Two neutral bars, 16 mm wide, must be carried clear of earthed steel on a pair of these supports, 146 mm apart along the panel; that makes 8,000 a year. From the panel's centre line, level with the tops of the two steel rails, the bars lie at x = ±74 with undersides at z = 3.5, and each is held by one M6 screw from the front. The rails have M4 threads at x = ±128, 10 mm to each side of the support's middle. Between the rails there is ±112 mm of room, down to the box's back at z = -26.5, except that the rails' feet fill x beyond ±90 below z = -18. The neutral cables pull 750 N along the rails at z = 58, which loads each support with 375 N along them and about 300 N up or down. Live metal needs 12.7 mm through air to steel, 25.4 mm over surfaces.

A bridge from rail to rail holds both bars in line and puts the steel screws far from them. Glass polyester (SMC) is stiff, insulates and takes moulded-in threads, so the piece is compression moulded over two brass M6 inserts.

Its section is an upturned trough, 36 wide, with a 3.5 mm deck and 3.5 mm sides reaching 13 mm below the rails' tops. That gives depth against the 300 N without touching the rails' feet.

The inserts are 16 mm long, in 20 mm bosses closed at the bottom with 3.5 mm of compound, so the inserts stay insulated from the box's back. Kerbs 2.5 mm high beside each bar keep it from turning while its screw is tightened.

The ears thicken to 7 mm where they lie on the rails, since the whole load leaves there. Four M4 screws, 20 mm apart in pairs, stop the bridge from rocking when the cables pull along the rails.

CAD program (CadQuery, mm):

```python
"""Neutral insulator. A glass-polyester bridge from rail to rail, with an insert for each neutral bar; the bars' ends stand free in the air. z = 0 is the top of the rails."""

import math
import cadquery as cq

SIDES = (-1, 1)
DRAFT = 1  # mouldings and die castings
WALL = 2.5
WALL_R = 1.2
RIB_R = 0.6
M4_CLEAR = 4.5
RAIL_OUT = 132.5
RAIL_SCREW_X = 128
BAR_PLAY = 0.3
BAR_BOSS_D = 20
RIB_H = 2.5
MAINS_X = 110.5
NEUTRAL_X = 74
NEUTRAL_BAR_W = 16
INSULATOR_W, INSULATOR_T, INSULATOR_DEPTH, INSULATOR_EAR_X, INSULATOR_EAR_T, INSULATOR_SCREW_PITCH = 36, 3.5, 13, (88, 98), 7, 20
INSULATOR_INSERT = (10, 16, 8.5, 4)  # M6: diameter and length, and those of the waist


def drafted(width, length, height, radius=0):
    """A block that has its full size at z = 0 and narrows upward; a radius rounds all edges but those at z = 0."""
    block = cq.Workplane("XY").rect(width, length).extrude(height, taper=DRAFT)
    return block.edges("not <Z").fillet(radius) if radius else block


def rib(t, length, height):
    """A drafted rib along y that stands on a wall at z = 0, with a root radius along both long sides and its foot sunk into that wall."""
    foot, top = t / 2 + RIB_R + 0.1, t / 2 - height * math.tan(math.radians(DRAFT))
    half = [(foot, -RIB_R), (foot, 0), (t / 2, 0), (top, height)]
    blade = (
        cq.Workplane("XZ")
        .polyline(half + [(-x, z) for x, z in reversed(half)])
        .close()
        .extrude(length / 2, both=True)
        .edges(cq.selectors.BoxSelector((-t / 2 - 0.1, -1, -0.1), (t / 2 + 0.1, 1, 0.1)))
        .fillet(RIB_R)
    )
    return blade.intersect(drafted(2 * foot + height, length, height + RIB_R).translate((0, 0, -RIB_R)))


def insert_body(d, length, waist_d, waist_l):
    """A moulded-in insert before it is tapped; z = 0 is its face."""
    low, high = (-length - waist_l) / 2, (-length + waist_l) / 2
    return (
        cq.Workplane("XZ")
        .polyline([(0, 0), (d / 2, 0), (d / 2, high), (waist_d / 2, high), (waist_d / 2, low), (d / 2, low), (d / 2, -length), (0, -length)])
        .close()
        .revolve(360, (0, 0, 0), (0, 1, 0))
    )


(ramp, ear), side, inside = INSULATOR_EAR_X, NEUTRAL_BAR_W / 2 + BAR_PLAY + RIB_R, INSULATOR_W - 2 * INSULATOR_T

# plate with a thicker ear at each end
recess = (
    cq.Workplane("XZ")
    .polyline([(ramp, INSULATOR_T), (ear, INSULATOR_EAR_T), (-ear, INSULATOR_EAR_T), (-ramp, INSULATOR_T)])
    .close()
    .extrude(INSULATOR_W / 2, both=True)
    .edges("|Y and <Z")
    .fillet(WALL)
)
insulator = drafted(2 * RAIL_OUT, INSULATOR_W, INSULATOR_EAR_T).cut(recess)

# skirt below the plate, open at the bottom
skirt = drafted(2 * MAINS_X, INSULATOR_W, INSULATOR_DEPTH, WALL_R).rotate((0, 0, 0), (1, 0, 0), 180)
cavity = drafted(2 * (MAINS_X - INSULATOR_T), inside, INSULATOR_DEPTH, WALL_R).translate((0, 0, -INSULATOR_DEPTH))
insulator = insulator.union(skirt).cut(cavity)

# bosses for the inserts
boss = (
    cq.Workplane("XY")
    .circle(BAR_BOSS_D / 2)
    .extrude(INSULATOR_INSERT[1] + INSULATOR_T - 1, taper=DRAFT)
    .faces(">Z")
    .edges()
    .fillet(WALL_R)
    .rotate((0, 0, 0), (1, 0, 0), 180)
)
for s in SIDES:
    insulator = insulator.union(boss.translate((s * NEUTRAL_X, 0, INSULATOR_T - 1)))
insulator = (
    insulator.edges("%CIRCLE")
    .filter(lambda e: abs(e.Center().z) < 0.01 and e.radius() > WALL)
    .fillet(WALL_R)
)

kerb = rib(WALL, inside, RIB_H)
bar_insert = insert_body(*INSULATOR_INSERT)
for s in SIDES:
    for k in SIDES:  # kerbs beside the bar
        insulator = insulator.union(kerb.translate((s * NEUTRAL_X + k * (side + WALL / 2), 0, INSULATOR_T)))
    insulator = insulator.cut(bar_insert.translate((s * NEUTRAL_X, 0, INSULATOR_T)))

# rail screws
screw_holes = (
    cq.Workplane("XY")
    .rarray(2 * RAIL_SCREW_X, INSULATOR_SCREW_PITCH, 2, 2)
    .circle(M4_CLEAR / 2)
    .extrude(INSULATOR_EAR_T, taper=-DRAFT)
)
result = insulator.cut(screw_holes)
```
